The front of our gripper has an open cavity with the drive wedge inside. We want a guard over it that keeps most chips out and also stops the wedge from dropping out during assembly, before the piston is attached. It carries no working load.

Heights are from the housing's front face, positive outward. The guard sits in a round recess, 59 across, with its floor at −1. Three M3 threads lie on a 47 circle, midway between the jaws, for countersunk screws 8 long.

Three jaws, 120° apart, move through it. Their stems are 11.96 wide and start 20 from the axis when closed, then travel 4 outward. Further in, the jaws pass behind the guard at −1.4. Fingers are bolted on at +3.5, so nothing may reach that height. Make 1,000 a year.

A flat disc with three notches is enough, so I laser-cut it from stainless 304, which needs no coating, and then countersink and tumble it.

It is 2.5 thick. From the recess floor it reaches 1.5 above the housing, which leaves 2 mm under the fingers. The countersink is 1.7 deep, so 0.8 of straight hole remains under each screw head and the heads lie flush.

The disc is 58 across, loose in its 59 recess, because the screws place it. The notches are 13 wide, half a millimetre clear on each side of a stem. They begin 19 from the axis, 1 mm short of the closed jaws, and run out through the rim, so the plate drops on over the jaws from the front. The jaws' inner ends pass 0.4 behind it.

The model, in FreeCAD:

```python
"""Front plate, modelled outer face down: z = 0 is the countersunk face, 1.5 in front of the housing, and z runs inward."""

import FreeCAD as App
import Part
from FreeCAD import Vector
from math import cos, radians, sin

JAW_ANGLES = (-60, 60, 180)
CORNER_ANGLES = tuple(a + 60 for a in JAW_ANGLES)
PAD_START = 20
PLATE_T = 2.5
PLATE_D = 58
NOTCH_W, NOTCH_R, NOTCH_ROUND = 13, PAD_START - 1, 1
PLATE_PCD, PLATE_HOLE_D, PLATE_SINK_D = 47, 3.4, 6.8


def polar(r, angle, z=0):
    return Vector(r * cos(radians(angle)), r * sin(radians(angle)), z)


# The disc's seam lies in a notch, so each outer arc stays one face
plate = Part.makeCylinder(PLATE_D / 2, PLATE_T).rotated(Vector(0, 0, 0), Vector(0, 0, 1), JAW_ANGLES[0])

notch = Part.makeBox(PLATE_D, NOTCH_W, PLATE_T, Vector(NOTCH_R, -NOTCH_W / 2, 0))
notch = notch.makeFillet(NOTCH_ROUND, [e for e in notch.Edges if abs(e.Length - PLATE_T) < 1e-6])
for a in JAW_ANGLES:
    plate = plate.cut(notch.rotated(Vector(0, 0, 0), Vector(0, 0, 1), a))

sink_depth = (PLATE_SINK_D - PLATE_HOLE_D) / 2  # 90 degree countersink
for a in CORNER_ANGLES:
    p = polar(PLATE_PCD / 2, a)
    plate = plate.cut(Part.makeCylinder(PLATE_HOLE_D / 2, PLATE_T, p))
    plate = plate.cut(Part.makeCone(PLATE_SINK_D / 2, PLATE_HOLE_D / 2, sink_depth, p))

result = plate
Part.show(result)
```
